Please design the body that the user holds on our hand pipette; we need 100,000 a year. Levels count up from the tip seat's end, "front" is the finger side.

- A cone's 18 mm flange pulls up against the body at 96, its M14 x 1 thread passing through. The counter base clamps from above at 97.5; it is 20.6 mm round with 19.4 flats at the sides, up to 106.
- An inner frame, 19.6 mm round, reaches 191. Above that it fits your bore tightly, to about 200.
- A pane 5.5 x 22.5 x 1, edges bevelled 10°, shows the figures on one side: centre at 125, 1.5 behind the axis.
- A pusher slides 7 mm down inside the back, past the clamp. Its 18.7 mm wide button emerges at 194.
- The sleeve's collar slides in the lower end, 83.7 to 94.

The body rests on the index finger, which takes the thumb's force: 25 N on the plunger, or 30 N on the pusher's button. The cone pushes up with 50 N. It's wiped with ethanol.

The body has to clamp, guide and hang on a finger, all in one piece, so I mould it in ABS with a 1.5 mm wall. The bore widens toward the top, so one long core draws out that way; three slides form the outside.

An inner shelf, 96 to 97.5, fills the gap between flange and counter base. The 50 N lands on the ring between its 14.6 mm hole and the 18 mm flange, 87 mm²: 0.6 MPa. The shelf stops 11 mm behind the axis, which leaves the pusher its way and gives it an edge to run along.

The pane's opening narrows inward by the same 10°, so a push from outside can't drive the pane in. It lies in the floor of a shallow recess.

The hook reaches 34 mm in front of the axis, and its root is rounded by 1.2 mm. I core it from above to avoid a thick lump; the pocket, the seat around it and a slot underneath take a snapped cover. A slot from 182 up lets the button travel.

The model, in build123d:

```python
"""Handle."""

from math import cos, hypot, radians, sin, sqrt, tan
from build123d import *

FOOT_Z, TOP_Z, TOP_ANGLE, WALL = 83.5, 200, 7, 1.5
FRONT_R, BACK_X = (11.8, 13.2), (17.7, 18.8)  # at the foot, at the top
FACET_X, SIDE_ANGLE, CORNER_R = (3.8, -5.8), 26, 2.5
SEAM_X, SEAM_STEP, SLOT_Z = -11, 0.3, 182
WINDOW_X, WINDOW_Z, WINDOW_W, WINDOW_L = -1.5, 125, 5.5, 22.5
RECESS_L = 25
PANE_Y = 11.35
SHELF_Z = 96  # inner shelf, clamped between cone and counter base; its back edge guides the pusher
OVER_Z = TOP_Z + 4  # clear above the sloping top
HOOK = [((6.5, 187.5), (6.5, 202.2), 21, 2, 0.6), ((10, 190.4), (10, 202.3), 20.2, 2, 0.6), ((13.5, 193.3), (13.5, 202.5), 19.3, 2, 0.6),
        ((17, 195.6), (17, 202.6), 18.3, 2, 0.6), ((20.5, 196.8), (20.5, 202.4), 17.2, 2, 0.6), ((23.7, 196.9), (24.3, 201.6), 16.1, 1.9, 0.6),
        ((26.6, 196.1), (27.9, 199.6), 15, 1.7, 0.6), ((29.2, 194.3), (31, 196.8), 13.6, 1.4, 0.6), ((31.1, 192.1), (33.1, 193.5), 11.6, 1.1, 0.6),
        ((32.4, 190.4), (34.1, 191.3), 9, 0.8, 0.6), ((33.2, 189.7), (34.1, 190.1), 5.5, 0.4, 0.35)]
COVER_SEAT = [(10, 200.8), (15, 201.5), (19.5, 201.8), (23.5, 201.3), (27.5, 199.3), (31.5, 195.7)]
COVER_X, COVER_W = (10.5, 31), (15, 10)
CATCH_X = 23.2
CATCH_Y = 3.6
CATCH_Z = 198
CONE_THREAD = 14
BASE_Z = SHELF_Z + WALL


def level(z):
    return Plane.XY.offset(z)


def top_plane(drop=0):
    """The handle's sloping top face."""
    return Plane((0, 0, TOP_Z - drop), x_dir=(0, 1, 0), z_dir=(-sin(radians(TOP_ANGLE)), 0, cos(radians(TOP_ANGLE))))


def handle_sizes(z):
    """Front radius, half width and depth of the back of the handle at a level."""
    share = (z - FOOT_Z) / (TOP_Z - FOOT_Z)
    r, back = (a + (b - a) * share for a, b in (FRONT_R, BACK_X))
    return r, sqrt(r**2 - FACET_X[0] ** 2), back


def handle_section(z, inset=0, like=None, step=0):
    """The handle's outline at z (or as it is at the level `like`): round front, window facets, sloping flanks, flat back."""
    r, w, back = (size - inset for size in handle_sizes(like or z))
    front, rear = sqrt(r**2 - w**2), FACET_X[1] + inset * tan(radians(SIDE_ANGLE / 2))
    flank = lambda x: w - (rear - x) * tan(radians(SIDE_ANGLE))
    seam = [(SEAM_X, flank(SEAM_X)), (SEAM_X, flank(SEAM_X) - step)] if step else []
    side = [(front, w), (rear, w), *seam, (-back, flank(-back) - step)]
    with BuildSketch(level(z)) as outline:
        with BuildLine():
            ThreePointArc((front, -w), (r, 0), (front, w))
            Polyline(*side, *[(x, -y) for x, y in reversed(side)])
        make_face()
        fillet(outline.vertices().group_by(Axis.X)[0], max(CORNER_R - inset, 0.6))
    return outline.sketch


def hook_section(under, top, width, under_r, top_r):
    """A cut across the finger hook: flat on top, slightly crowned underneath."""
    way = Vector(top[0] - under[0], 0, top[1] - under[1])
    half, crown = width / 2, width / 45
    with BuildSketch(Plane((under[0], 0, under[1]), x_dir=(0, 1, 0), z_dir=Vector(0, 1, 0).cross(way))) as outline:
        with BuildLine():
            ThreePointArc((-half, crown), (0, 0), (half, crown))
            Polyline((half, crown), (half, way.length), (-half, way.length), (-half, crown))
        make_face()
        fillet(outline.vertices().group_by(Axis.Y)[-1], top_r)
        fillet(outline.vertices().group_by(Axis.Y)[0], under_r)
    return outline.sketch


def over(curve, rise=12, reach=40):
    """The room above a curve in the XZ plane."""
    with BuildPart() as room:
        with BuildSketch(Plane.XZ.offset(-reach)):
            with BuildLine():
                line = Spline(*curve)
                Polyline(line @ 1, line @ 1 + (0, rise), line @ 0 + (0, rise), line @ 0)
            make_face()
        extrude(amount=2 * reach)
    return room.part


def cover_plan(play=0):
    x0, x1 = COVER_X
    root, tip = (w / 2 + play for w in COVER_W)
    with BuildSketch(level(COVER_SEAT[-1][1] - 2)) as outline:
        Polygon((x0 - play, -root), (x1 + play, -tip), (x1 + play, tip), (x0 - play, root), align=None)
        fillet(outline.vertices().group_by(Axis.X)[-1], 2 + play)
        fillet(outline.vertices().group_by(Axis.X)[0], 0.8 + play)
    return outline.sketch


def hook_slot():
    """The two-lobed slot under the hook, whose roof the cover's barbs catch."""
    with BuildSketch(level(CATCH_Z)) as outline:
        with Locations((CATCH_X + 0.1, 0)):
            RectangleRounded(3, 9.4, 0.8)
        with Locations((CATCH_X - 1.1, 2.9), (CATCH_X - 1.1, -2.9)):
            Circle(1.5)
    return outline.sketch


def hook_pocket():
    """The coring of the hook under its cover, and the way down for the cover's legs."""
    with BuildPart() as pocket:
        with BuildSketch(level(TOP_Z - 6)):
            Polygon((13.2, -6.1), (20.3, -5.3), (20.3, 5.3), (13.2, 6.1), align=None)
        extrude(amount=10, taper=-1)
        add(over([(12.5, 194.9), (17, 197.5), (21, 198.6)]), mode=Mode.INTERSECT)
        with BuildSketch(level(CATCH_Z)):
            with Locations((CATCH_X, 0)):
                Rectangle(2.6, 2 * CATCH_Y)
        extrude(amount=6, taper=-1)
    return pocket.part


def handle_mouth():
    """The room for the sleeve's collar with its lead-in, and the ways of cone and pusher through the shelf."""
    end = handle_section(SHELF_Z, WALL + 0.12, like=FOOT_Z)
    with BuildPart() as mouth:
        loft([handle_section(FOOT_Z, WALL - 0.3), handle_section(FOOT_Z + 0.6, WALL, like=FOOT_Z), end], ruled=True)
        extrude(end, amount=WALL)
        with BuildSketch(level(SHELF_Z)):
            with Locations((SEAM_X + 15, 0)):
                Rectangle(30, 30)
            Circle(CONE_THREAD / 2 + 0.3, mode=Mode.SUBTRACT)
        extrude(amount=WALL, mode=Mode.SUBTRACT)
    return mouth.part


def handle_bore():
    """The room for the core frame, over the shelf."""
    return Solid.make_loft([handle_section(z, WALL).wire() for z in (BASE_Z, OVER_Z)])


def window_seat(depth, wider=0):
    """The window's bevelled opening, from the floor of the recess inward."""
    with BuildPart() as seat:
        with BuildSketch(Plane.XZ.offset(-PANE_Y)):
            with Locations((WINDOW_X, WINDOW_Z)):
                Rectangle(WINDOW_W + wider, WINDOW_L + wider)
        extrude(amount=depth, taper=10)
    return seat.part


with BuildPart() as handle:
    loft([handle_section(z, inset, step=SEAM_STEP) for z, inset in ((FOOT_Z, 0.35), (FOOT_Z + 0.4, 0), (OVER_Z, 0))], ruled=True)
    loft([hook_section(*row) for row in HOOK])
    split(bisect_by=top_plane(), keep=Keep.BOTTOM)
    at_root = lambda p: p.X > HOOK[0][0][0] and SLOT_Z < p.Z < TOP_Z - 1 and abs(hypot(p.X, p.Y) - handle_sizes(p.Z)[0]) < 0.05
    fillet([edge for edge in handle.edges() if at_root(edge.center())], 1.2)
    add([handle_bore(), handle_mouth()], mode=Mode.SUBTRACT)
    # slot for the ejector button
    with BuildSketch(Plane.XZ):
        Polygon((SEAM_X, SLOT_Z + 0.15), (SEAM_X, OVER_Z), (SEAM_X - 10, OVER_Z), (SEAM_X - 10, SLOT_Z - 0.15), align=None)
    extrude(amount=20, both=True, mode=Mode.SUBTRACT)
    # recess across the facet, and the window in its floor
    with BuildSketch(Plane.XZ.offset(-PANE_Y)):
        with Locations((WINDOW_X, WINDOW_Z)):
            Rectangle(20, RECESS_L)
    extrude(amount=-1, taper=-30, mode=Mode.SUBTRACT)
    add(window_seat(WALL), mode=Mode.SUBTRACT)
    # seat, pocket and catch for the hook cover
    seat = extrude(cover_plan(0.1), amount=12, mode=Mode.PRIVATE)
    add(seat & over(COVER_SEAT), mode=Mode.SUBTRACT)
    add(hook_pocket(), mode=Mode.SUBTRACT)
    extrude(hook_slot(), amount=-4, mode=Mode.SUBTRACT)

result = handle.part
```
